- Carries a nutrunner's whole reaction torque from gear housing to fixture plate, and measures it: 200 N m, 245 N m at the drive's limit.
- Datum: face on the plate, z rearward; 0° is the cable side.
- Plate: 15 to 20 mm thick, bore 50 H7. Three M10 screws enter 14 to 19 mm, at radius 35, 180° and ±40°.
- A nose spigot, bore 45, is centred on this body inside the plate.
- A 30 mm coupler turns inside from z = -8.3 to 86.6, in two needle cups 37 × 16.
- Rear face at z = 100: takes a 56 × 4.8 spigot, a 52 × 7 bearing at z = 88 to 95, and three M8 screws at radius 37.5, same angles.
- Also in the rear face: a 5 mm dowel, pressed 8 mm deep at radius 37, 20°, and an 8 mm cable socket at radius 36, 0°, locked by an M4 screw from the cable side at z = 92.5.
- On the cable side: an M5 vent plug at z = 22, for the air that the sliding socket holder moves, and a bridge board on a flat 24 mm from the axis, with two M2.5 screws 16 mm apart at z = 43.
- A two-part cover closes the gap from z = 38 to 85 and clamps on a 54 mm ledge at z = 38 to 47.
- In the front end, a 37 × 1 shim and a circlip for a 37 mm bore, its groove from z = -11, keep the coupler in. A 42 × 1.5 O-ring seals the nose spigot.
- Four foil shear gauges, 6 × 9 mm, factor 2.1, bridge at 9.36 V: 5 to 10 mV at 200 N m.
- Neighbouring spindles at 70 mm pitch.
- Oil mist; 400 a year.

The signal sets the thinnest section, and the coupler sets its bore. A 35 mm bore clears the 30 mm coupler by 2.5 mm all round. With 39 mm outside, 200 N m gives 200,000 × 19.5 / 79,800 = 49 MPa and 0.03% strain at 45 degrees, so the bridge gives about 6 mV. At 245 N m the stress is 60 MPa, low for tempered 42CrMo4.

The body is one piece, turned and milled from bar, because a joint near the gauges could slip and shift the zero. Fillets of 2.5 mm at both ends of the neck leave 16 mm of plain tube for the 9 mm gauges.

The front block is 38 mm long and takes M10 threads 22 mm deep. A 52 mm chamber inside it saves weight. The 15 mm rear flange is tapped right through for M8. Both are 62 mm wide, which leaves 8 mm between neighbours. Blackening gives light rust protection without upsetting the fits.

The part in CadQuery (millimetres):

```python
"""Transducer body. The solid's z = 0 is the front end of its pilot, 14 in front of the face on the plate.
The Z_ stations count from the tip of the spindle's square drive, which puts that face at 255."""

import math
import cadquery as cq

Z_TRANSDUCER = 255
Z_COVER = 293
Z_TRANSDUCER_FLANGE = 340
Z_RING = 355
STACK_W = 62
STACK_D = 88
SCREW_ANGLES = (40, 180, -40)
NOSE_SCREW_R = 35  # the lug is rounded about this screw
STACK_SCREW_R = 37.5
NOSE_THREAD_DEPTH = 22
DOWEL_R, DOWEL_ANGLE = 37, 20  # one dowel clocks each joint of the gear housings; at the nose the three screws fit one way only
CABLE_X = 36  # the transducer's cable runs here, rearward through the gear housings
EDGE = 0.4  # broken edges at the seams
LEAD = 0.5  # lead-in chamfers
SPIGOT_PLAY = 0.05
BEARING_PLAY = 0.02
PRESS = 0.02
SEAT = 5  # depth of the counterbores that centre the housings
END_ROOM = 0.2  # keeps spigots and bearings from bottoming before the faces meet
GLAND_DEPTH = 1.2
GLAND_W = 2.15
CARRIER_BEARING = (40, 52, 7)  # 61808 C3, which keeps its play on a k5 seat
COUPLER_BEARING = (30, 37, 16)  # HK3016
COUPLER_SHIM = (26, 37, 1)
COUPLER_CLIP = (39, 1.6, 1.5, 5.4, 3.6, 2.5, 6.9)
SHAFT_CLIP = (22.9, 1.3, 1.2, 4.4, 3, 2, 3.9)
PIN_PRESS_D = 4.98
REAM_STOCK = 0.2
DOWEL_SUNK = 8
CAGE_BEARING_BORE = CARRIER_BEARING[1] + BEARING_PLAY
RING_SPIGOT_D = 56
Z_CAGE = Z_RING - SEAT - CARRIER_BEARING[2]
PILOT_D = 50  # nose and transducer both enter the 50 H7 bore of a fixture plate, which may be 15 to 20 thick
NOSE_BORE, NOSE_PLAY, Z_PILOT, Z_NOSE_END, PILOT_ROOM = 45, 0.03, 241, 250, 1.4  # the transducer's pilot centres the nose directly, and neither bottoms on the thinnest plate
PILOT_GLAND_OFF = 2.5
Z_COUPLER_CLIP = Z_PILOT + 3  # keeps the coupler in the transducer
Z_COUPLER_SHIM = Z_COUPLER_CLIP + COUPLER_CLIP[2]
Z_SHAFT_CLIP = Z_CAGE - SHAFT_CLIP[2]
Z_COUPLER = Z_COUPLER_SHIM + COUPLER_SHIM[2] + END_ROOM
GAUGE_TUBE_D, GAUGE_TUBE_BORE = 39, 35
LEDGE_D, ROOT_D = 54, 46
Z_LEDGE_END, Z_GAUGE_END, Z_ROOT_END = 302, 323, 334
Z_BREATHER = 277
BREATHER_D = 5
BREATHER_THREAD_DEPTH = 8
CLIP_ROOM = 0.8  # the drive shaft's circlip stays clear of the rear cup when the bolt draws the output train forward
Z_COUPLER_BEARINGS = (Z_COUPLER + 0.8, Z_SHAFT_CLIP - CLIP_ROOM - COUPLER_BEARING[2])
BOARD_X = 24
Z_BOARD_SCREW = 298
BOARD_SCREW_Y = 8
BOARD_THREAD_DEPTH = 5
SOCKET_HOLE = 8
Z_LOCK_SCREW = 347.5
LOCK_SPOT_D = 8
LOCK_SPOT_X = 43.6


def polar(radius, angle):
    return radius * math.cos(math.radians(angle)), radius * math.sin(math.radians(angle))


NOSE_SCREWS = [polar(NOSE_SCREW_R, a) for a in SCREW_ANGLES]
STACK_SCREWS = [polar(STACK_SCREW_R, a) for a in SCREW_ANGLES]
DOWEL = polar(DOWEL_R, DOWEL_ANGLE)
CABLE_WAY = (CABLE_X, 0)


def step_chamfer(height):
    return LEAD if height >= 1.5 else 0.3 if height >= 0.8 else 0


def lands(origin, start, *steps, inside=False, ends=(LEAD, LEAD)):
    """Corners (r, z) of a turned face, with z counted from the station origin. Each step is (diameter, station at which it ends);
    a pair of diameters is a taper. Proud corners are chamfered, the two ends by ends."""
    sign, corners = -1 if inside else 1, []
    radii = [tuple(v / 2 for v in d) if isinstance(d, tuple) else (d / 2, d / 2) for d, _ in steps]
    for k, ((r0, r1), (_, end)) in enumerate(zip(radii, steps)):
        c0 = ends[0] if k == 0 else step_chamfer(sign * (r0 - radii[k - 1][1]))
        c1 = ends[1] if k == len(steps) - 1 else step_chamfer(sign * (r1 - radii[k + 1][0]))
        for r, z in ((r0 - sign * c0, start), (r0, start + c0), (r1, end - c1), (r1 - sign * c1, end)):
            if not corners or math.dist(corners[-1], (r, z - origin)) > 1e-6:
                corners.append((r, z - origin))
        start = end
    return corners


def turned(outside, inside=None):
    """Solid of revolution about Z from corners (r, z); without an inside it is solid to the axis."""
    inside = inside or [(0, outside[0][1]), (0, outside[-1][1])]
    return cq.Workplane("XZ").polyline(outside + inside[::-1]).close().revolve(360, (0, 0, 0), (0, 1, 0))


def groove(floor_d, mouth_d, z, width):
    """A groove that starts at z, open a little past its mouth."""
    past = mouth_d / 2 + math.copysign(0.2, mouth_d - floor_d)
    return turned([(floor_d / 2, z), (floor_d / 2, z + width)], [(past, z), (past, z + width)])


def gland(spigot_d, middle):
    return spigot_d - 2 * GLAND_DEPTH, spigot_d, middle - GLAND_W / 2, GLAND_W


def shield_block(z0, z1):
    """A length of the stack."""
    half, reach = STACK_W / 2, STACK_D / 2
    lug = reach - NOSE_SCREW_R
    flank = 180 - math.degrees(math.acos((half - lug) / NOSE_SCREW_R))
    crease_x = math.sqrt(reach**2 - half**2)
    shoulder_x, shoulder_y = polar(half, flank)
    bend_x, bend_y = polar(half, (90 + flank) / 2)
    toe_x, toe_y = polar(lug, flank)
    toe_x -= NOSE_SCREW_R
    return (
        cq.Workplane("XY", origin=(0, 0, z0))
        .moveTo(crease_x, half)
        .lineTo(0, half)
        .threePointArc((bend_x, bend_y), (shoulder_x, shoulder_y))
        .lineTo(toe_x, toe_y)
        .threePointArc((-reach, 0), (toe_x, -toe_y))
        .lineTo(shoulder_x, -shoulder_y)
        .threePointArc((bend_x, -bend_y), (0, -half))
        .lineTo(crease_x, -half)
        .threePointArc((reach, 0), (crease_x, half))
        .close()
        .extrude(z1 - z0)
    )


def tap_drill(d):
    return {2.5: 2.05, 3: 2.5, 4: 3.3, 5: 4.2, 8: 6.8, 10: 8.5}[d]


def ream_drill(d):
    return round(d - REAM_STOCK, 1)


def drilled_depth(d, depth):
    """How deep the drill goes, from the face, for a thread or a reamed hole of that depth."""
    return depth + max(0.4 * d, 1.2)


def blind_tool(d, depth, drill=None):
    """A tapped or reamed hole that goes down from z = 0, with the drilled hole and its point under it."""
    drill = drill or tap_drill(d)
    full = drilled_depth(d, depth)
    return turned([(d / 2, 0), (d / 2, -depth), (drill / 2, -depth), (drill / 2, -full), (0, -full - 0.3 * drill)], [(0, 0)]).val()


def reamed_tool(d, depth):
    return blind_tool(d, depth, ream_drill(d))


TRANSDUCER_PILOT = lands(Z_PILOT, Z_PILOT, (NOSE_BORE - NOSE_PLAY, Z_NOSE_END + PILOT_ROOM), (PILOT_D - SPIGOT_PLAY, Z_TRANSDUCER), ends=(LEAD, 0))
PILOT_GLAND = gland(NOSE_BORE, PILOT_GLAND_OFF)
PILOT_GROOVE = (COUPLER_CLIP[0], COUPLER_SHIM[1], Z_COUPLER_CLIP - Z_PILOT, COUPLER_CLIP[1])
TRANSDUCER_WAIST = [(LEDGE_D, Z_COVER, Z_LEDGE_END), (GAUGE_TUBE_D, Z_LEDGE_END, Z_GAUGE_END), (ROOT_D, Z_GAUGE_END, Z_ROOT_END), (LEDGE_D, Z_ROOT_END, Z_TRANSDUCER_FLANGE)]
NECK_FILLET = 2.5
TRANSDUCER_CHAMBER = (52, GAUGE_TUBE_BORE, Z_TRANSDUCER + 10 - Z_PILOT, 24)  # lightens the front block and holds grease
CUP_SEAT_D, PILOT_BORE = COUPLER_BEARING[1] - PRESS, COUPLER_SHIM[1] + 0.1
TRANSDUCER_INSIDE = lands(Z_PILOT, Z_PILOT, (PILOT_BORE, Z_COUPLER), ((PILOT_BORE, CUP_SEAT_D), Z_COUPLER_BEARINGS[0]), (CUP_SEAT_D, Z_COUPLER_BEARINGS[0] + COUPLER_BEARING[2]),
                          (GAUGE_TUBE_BORE, Z_COUPLER_BEARINGS[1]), (CUP_SEAT_D, Z_CAGE - 1.2), (47, Z_CAGE - END_ROOM), (CAGE_BEARING_BORE, Z_RING - SEAT), (RING_SPIGOT_D, Z_RING), inside=True)
BREATHER_WAY = (STACK_D - TRANSDUCER_CHAMBER[0]) / 2 + 1

o = Z_PILOT
front = shield_block(Z_TRANSDUCER - o, Z_COVER - o).faces("<Z").edges().chamfer(EDGE)
flange = shield_block(Z_TRANSDUCER_FLANGE - o, Z_RING - o).faces(">Z").edges().chamfer(EDGE)
waist = (
    turned([(d / 2, z - o) for d, *ends in TRANSDUCER_WAIST for z in ends])
    .edges("%CIRCLE")
    .edges(cq.selectors.RadiusNthSelector(0))
    .fillet(NECK_FILLET)
)
body = (
    front.union(waist)
    .union(flange)
    .union(turned(TRANSDUCER_PILOT))
    .cut(turned(TRANSDUCER_INSIDE))
    .cut(groove(*TRANSDUCER_CHAMBER))
    .cut(groove(*PILOT_GLAND))
    .cut(groove(*PILOT_GROOVE))
)

body = body.copyWorkplane(cq.Workplane("YZ", origin=(STACK_D / 2, 0, Z_BREATHER - o))).cboreHole(
    tap_drill(BREATHER_D), BREATHER_D, BREATHER_THREAD_DEPTH, BREATHER_WAY
)

# flat for the board
body = body.cut(
    cq.Workplane("XY")
    .box(LEDGE_D, LEDGE_D, Z_LEDGE_END - Z_COVER, centered=(False, True, False))
    .translate((BOARD_X, 0, Z_COVER - o))
)
board_thread = blind_tool(2.5, BOARD_THREAD_DEPTH)
body = (
    body.copyWorkplane(cq.Workplane("YZ", origin=(BOARD_X, 0, Z_BOARD_SCREW - o)))
    .pushPoints([(side * BOARD_SCREW_Y, 0) for side in (-1, 1)])
    .cutEach(lambda loc: board_thread.moved(loc), True)
)

nose_thread = blind_tool(10, NOSE_THREAD_DEPTH)
body = (
    body.copyWorkplane(cq.Workplane(cq.Plane((0, 0, Z_TRANSDUCER - o), (1, 0, 0), (0, 0, -1))))
    .pushPoints(NOSE_SCREWS)
    .cutEach(lambda loc: nose_thread.moved(loc), True)
)

rear = cq.Workplane("XY", origin=(0, 0, Z_RING - o))
dowel_hole = reamed_tool(PIN_PRESS_D, DOWEL_SUNK)
body = body.copyWorkplane(rear).pushPoints([DOWEL]).cutEach(lambda loc: dowel_hole.moved(loc), True)
body = body.copyWorkplane(rear).pushPoints(STACK_SCREWS).hole(8, Z_RING - Z_TRANSDUCER_FLANGE)
body = body.copyWorkplane(rear).pushPoints([CABLE_WAY]).hole(SOCKET_HOLE, Z_RING - Z_TRANSDUCER_FLANGE)

body = body.copyWorkplane(cq.Workplane("YZ", origin=(STACK_D / 2, 0, Z_LOCK_SCREW - o))).cboreHole(
    4, LOCK_SPOT_D, STACK_D / 2 - LOCK_SPOT_X, STACK_D / 2 - CABLE_X
)

result = body
```
